A toy grabber's hand has one fixed thumb, and a curling finger presses things against it. Datum: the centre of the thumb's socket, on the flat top of a mound on the palm; X points back to the wrist, Y across the palm, Z up.

- Socket: an upright oval hole, 20.9 mm along X by 15.1, through a 2 mm wall. The flat round it measures about 25 x 19 mm.
- The finger is 11 mm wide, centred on Y 0.4, and lands on the thumb's front at about X −21, Z 24.
- It presses there with up to 18 N.
- Height above the flat: 43 mm at most. Moving parts run 16 mm below it.
- Pressed in from above by hand, after the palm is closed; must then stay in.
- Light, no sharp edges, survives drops from 900 mm.
- 200,000 a year.

The thumb has to reach 21 mm forward of its socket's centre within 24 mm of height, and be light. A hollow, bent shape like that lets no straight core out, so I blow it in HDPE, which is also tough in a drop. The blowing axis leans forward with the thumb, so that the parison reaches the tip. The wall is 1.1 mm where the thumb stands upright, and about 0.7 mm where it leans most, at the bend. The top stands 33 mm above the flat.

The base, 24 x 18.4 mm, sits on the flat as a shoulder. Below it an oval neck of 20.8 x 15 fills the socket, and keeps the thumb from turning. A bead stands out 0.6 mm just under the 2 mm wall and holds it in; beneath that the neck tapers as a lead for pressing home. It ends in the 11 mm spout that the air came through, cut off about 14 mm below the flat, clear of the moving parts.

CAD program (FreeCAD, mm):

```python
"""Thumb. The rows are in the hand's frame, where the brief's datum is the point (29, 23.6, 19).
The result is in the frame of the blowing axis: its origin is at X -2.5, Y -1.2, Z 0 from that datum,
its Z leans 23 degrees forward, and its X is level and runs roughly across the palm."""

import math
import FreeCAD as App
import Part
from FreeCAD import Vector

WALL = 2
THUMB_ROWS = [
    (19, 29, 23.6, 12, 9.2),
    (25, 27.8, 24.3, 11.4, 9),
    (31, 25.6, 25.2, 10.6, 8.7),
    (35, 23.4, 25.4, 10.1, 8.6),
    (39, 20.2, 23.6, 9.8, 9),
    (43, 17.2, 20.4, 9, 9),
    (47, 15.2, 18, 7.4, 7.3),
    (50, 14.5, 17.2, 5.2, 5.1),
    (51.5, 14.3, 17, 3, 2.9),
]
THUMB_TOP = 52.2
THUMB_WALL = 1.1
THUMB_NECK, THUMB_NECK_LENGTH, THUMB_BEAD, THUMB_LEAD, THUMB_SPOUT = (10.4, 7.5), 13, 0.6, 3.5, 11
THUMB_SEAT, THUMB_LEAN = Vector(*THUMB_ROWS[0][1:3], THUMB_ROWS[0][0]), Vector(-0.4, -0.15, 1)
THUMB_ACROSS = Vector(THUMB_LEAN.y, -THUMB_LEAN.x, 0)
THUMB_AXIS = App.Placement(
    THUMB_SEAT + Vector(-2.5, -1.2, 0),
    App.Rotation(THUMB_ACROSS, THUMB_LEAN.cross(THUMB_ACROSS), THUMB_LEAN, "ZXY"),
)


def blend(rows, at):
    """The row at a station, on curves that pass through the rows and never overshoot them."""
    steps = [b[0] - a[0] for a, b in zip(rows, rows[1:])]
    rates = [[(v - u) / h for u, v in zip(a, b)] for a, b, h in zip(rows, rows[1:], steps)]
    slopes = [rates[0], *([2 * p * q / (p + q) if p * q > 0 else 0 for p, q in zip(a, b)] for a, b in zip(rates, rates[1:])), rates[-1]]
    k = max(sum(row[0] <= at for row in rows[:-1]) - 1, 0)
    h, t = steps[k], (at - rows[k][0]) / steps[k]
    return [(1 + 2 * t) * (1 - t) ** 2 * a + t * (1 - t) ** 2 * h * p + t * t * (3 - 2 * t) * b + t * t * (t - 1) * h * q
            for a, b, p, q in zip(rows[k], rows[k + 1], slopes[k], slopes[k + 1])]


def oval(z, x, y, a, b):
    return Part.Wire(Part.Ellipse(Vector(x, y, z), max(a, b + 0.01), b).toShape())


def thumb_form(inset=0.0):
    """The thumb with its oval snap neck and the spout that it is blown through, in the frame of its leaning axis."""
    top, (a, b) = THUMB_TOP - THUMB_SEAT.z, THUMB_NECK
    sections = []
    for k in range(12):
        rise = (THUMB_ROWS[-1][0] - THUMB_SEAT.z) * math.sin(math.radians(7.5 * k)) / math.sin(math.radians(82.5))
        z, x, y, long, wide = blend(THUMB_ROWS, THUMB_SEAT.z + rise)
        dome = (rise / top) ** 6
        sections.append(oval(z + inset * ((k == 0) - 0.9 * dome), x, y, long - inset * (1.05 - 0.6 * dome), wide - inset * (1.05 - 0.6 * dome)))
    sections.append(Part.Vertex(*THUMB_ROWS[-1][1:3], THUMB_TOP - inset))
    collar = [(inset + 0.5, 0), (-WALL, 0), (-WALL - 0.4, THUMB_BEAD), (-WALL - 1, THUMB_BEAD), (-WALL - THUMB_LEAD + inset / 3, -THUMB_BEAD / 2)]
    neck = [oval(THUMB_SEAT.z + z, THUMB_SEAT.x, THUMB_SEAT.y, a + grow - inset, b + grow - inset) for z, grow in collar]
    for depth in (THUMB_NECK_LENGTH - 1 - inset / 3, 3 * THUMB_NECK_LENGTH + inset):
        center = THUMB_AXIS.multVec(Vector(0, 0, -depth))
        neck.append(Part.Wire(Part.Circle(center, THUMB_LEAN, THUMB_SPOUT / 2 - inset).toShape()))
    to_axis = THUMB_AXIS.inverse().toMatrix()
    body = Part.makeLoft(sections, True, False, False, 8).transformed(to_axis)
    return body.fuse(Part.makeLoft(neck, True, True).transformed(to_axis))


thumb = thumb_form().cut(thumb_form(THUMB_WALL))
thumb = thumb.common(Part.makeBox(80, 80, 80, Vector(-40, -40, -THUMB_NECK_LENGTH)))

result = thumb
Part.show(result)
```
